A 2.9 kg battery sits on a tray at its front end and overhangs to the rear of a walking chair. Its free end needs holding from the frame's rear cross tube.

Use the tube's top rear edge as datum. On the tube, an M6 bolt stands 25 mm ahead of the edge, on the centre line. The battery's mounting face is 42 mm below the tube's top, with two M5 threads 76 and 100 mm behind the edge, on the same line.

The static share is about 10 N; allow 30 N for jolts from the feet. The battery is unbolted for service from above. We build ten chairs a year, for indoor use.

A tube top and a battery top at different heights call for a Z-shaped bracket. One strip of 3 mm 5052-H32, 20 mm wide, does it with two 90 degree bends; it is laser-cut with its holes and folded on the brake.

The jolt load acts 88 mm behind the tube: 30 × 88 = 2.6 N m. Over a section modulus of 30 mm³ that is 88 MPa at the upper fold, about half of this alloy's yield.

Both bends have a 3 mm inner radius, equal to the sheet. The upper one starts at the tube's edge, so the upright part stands 3 mm clear of the tube. The strip runs 38 mm over the tube, which leaves metal all round the 6.6 mm bolt hole, and ends 12 mm behind the last of its two 5.5 mm battery holes. All screws go in from above.

The part in build123d (millimetres):

```python
"""Battery strap."""

import math
from collections import namedtuple
from functools import cache
from build123d import *

TUBE_W = 50
TUBE_H = 30
RAIL_Z = 190
RAIL_TOP = RAIL_Z + TUBE_H
CROSS_Z = RAIL_TOP + TUBE_H
CROSS_TOP = CROSS_Z + TUBE_H
REAR_X = -217
CRADLE_Z = 125
CRADLE_H = 15
TRAY_T = 2
TRAY_TOP = CRADLE_Z + CRADLE_H + TRAY_T
BATTERY_H = 90
DOCK_T = 3
DOCK_Z = TRAY_TOP + BATTERY_H
STRAP_W = 20
STRAP_T = 3
STRAP_END = -354
STRAP_SCREW_X = (-342, -318)
PITCH = {3: 0.5, 4: 0.7, 5: 0.8, 6: 1, 8: 1.25, 10: 1.5, 12: 1.5, 16: 1}
Y = Vector(0, 1, 0)
Z = Vector(0, 0, 1)
Blank = namedtuple("Blank", "face t base bends")


def toward(point, direction):
    """A place whose z axis runs along direction."""
    return Plane(origin=point, z_dir=direction).location


def outline(points, radius=0):
    """A face through these corners, which are rounded."""
    with BuildSketch() as sketch:
        points = [Vector(p) for p in points]
        turn = sum(a.cross(b).Z for a, b in zip(points, points[1:] + points[:1]))
        Polygon(*(points if turn > 0 else points[::-1]), align=None)
        if radius:
            fillet(sketch.vertices(), radius)
    return sketch.sketch


def drills(holes):
    """What a list of holes takes away. A blind thread's core hole runs three pitches further."""
    cuts = []
    for hole in holes:
        r, depth = hole.d / 2, hole.depth
        lead = 0 if hole.kind == "blind tap" else 1
        profile = [(0, -lead), (r, -lead), (r, depth)]
        if hole.sink:
            profile[:2] = [(0, -1), (hole.sink / 2, -1), (hole.sink / 2, 0), (r, hole.sink / 2 - r)]
        if hole.kind == "blind tap":
            core, end = r - PITCH[hole.d] / 2, depth + 3 * PITCH[hole.d]
            profile += [(core, depth), (core, end), (0, end + 0.6 * core)]
        else:
            profile += [(0, depth + 0.6 * r * hole.blind)]
        cuts.append(toward(hole.at, hole.along) * turned(tuple(profile)))
    return cuts


@cache
def turned(profile):
    """A profile of (radius, z), revolved about z."""
    with BuildPart() as part:
        with BuildSketch(Plane.XZ):
            add(outline(profile))
        revolve(axis=Axis.Z)
    return part.part


def allowance(angle, radius, t):
    k = 0.38 if radius <= t else 0.43 if radius <= 3 * t else 0.5
    return math.radians(abs(angle)) * (radius + k * t)


def cut_out(face, holes, d):
    """A sketch with plain round holes."""
    with BuildSketch() as sketch:
        add(face)
        with Locations(*holes):
            Circle(d / 2, mode=Mode.SUBTRACT)
    return sketch.sketch


def box_face(x0, x1, y0, y1, radius=0):
    return outline([(x0, y0), (x1, y0), (x1, y1), (x0, y1)], radius)


STRAP_BEND = allowance(90, STRAP_T, STRAP_T)
STRAP_FOLD = REAR_X - TUBE_W / 2
STRAP_DROP = CROSS_TOP - DOCK_Z - DOCK_T - 4 * STRAP_T


def strap_blank():
    """From the cross tube's top down to the battery; x is 0 at the tube's rear face."""
    low = -2 * STRAP_BEND - STRAP_DROP
    along = lambda x: low + x - (STRAP_FOLD - 3 * STRAP_T)
    face = cut_out(cut_out(box_face(along(STRAP_END), 38, -STRAP_W / 2, STRAP_W / 2, 3), [(TUBE_W / 2, 0)], 6.6), [(along(x), 0) for x in STRAP_SCREW_X], 5.5)
    return Blank(face, STRAP_T, (10, 0), [((x, STRAP_W), (x, -STRAP_W), angle, STRAP_T) for x, angle in ((-STRAP_BEND / 2, -90), (low + STRAP_BEND / 2, 90))])


blank = strap_blank()
holes = ()

t, zones = blank.t, []
for a, b, angle, radius in blank.bends:
    a, b = Vector(a), Vector(b)
    frame = Plane(origin=a, x_dir=(b - a).normalized().cross(Z), z_dir=Z).location
    wide = allowance(angle, radius, t)
    zones.append((frame, wide, angle, radius, frame * Pos(0, (b - a).length / 2) * Face.make_rect(wide, (b - a).length)))
flats = list(blank.face.cut(*[zone[4] for zone in zones]).faces())
flats.sort(key=lambda f: f.distance_to(Vector(blank.base)))
todo, solids = [(flats.pop(0), Location())], []
while todo:
    face, place = todo.pop(0)
    solids.append(place * Solid.extrude(face, Z * t))
    for zone in list(zones):
        frame, wide, angle, radius, strip = zone
        if strip.distance_to(face) > 1e-4:
            continue
        zones.remove(zone)
        height = radius + t if angle > 0 else -radius
        swing = lambda share: Pos(-wide / 2, 0, height) * Rot(0, -angle * share, 0) * Pos(0, 0, -height)
        for patch in (blank.face & strip).faces():
            spots = [Vector(v) for v in (frame.inverse() * patch).vertices()]
            near, far = ([f(p.Y for p in spots if abs(p.X - x) < 1e-4) for f in (min, max)] for x in (-wide / 2, wide / 2))
            cuts = []
            for share in (0, 0.25, 0.5, 0.75, 1):
                y0, y1 = (u + (v - u) * share for u, v in zip(near, far))
                cuts.append(swing(share) * Wire.make_polygon([(0, y0, 0), (0, y1, 0), (0, y1, t), (0, y0, t)]))
            square = max(abs(u - v) for u, v in zip(near, far)) < 1e-5
            solids.append(place * frame * (Solid.revolve(Face(cuts[0]), abs(angle), Axis((-wide / 2, 0, height), -Y * angle)) if square else Solid.make_loft(cuts)))
        beyond = place * frame * swing(1) * Pos(-wide / 2, 0, 0) * frame.inverse()
        todo += [(other, beyond) for other in flats if strip.distance_to(other) < 1e-4]
        flats = [other for other in flats if strip.distance_to(other) >= 1e-4]
with BuildPart() as part:
    add(solids[0].fuse(*solids[1:], tol=1e-4))
    if holes:
        add(drills(holes), mode=Mode.SUBTRACT)

result = part.part
```
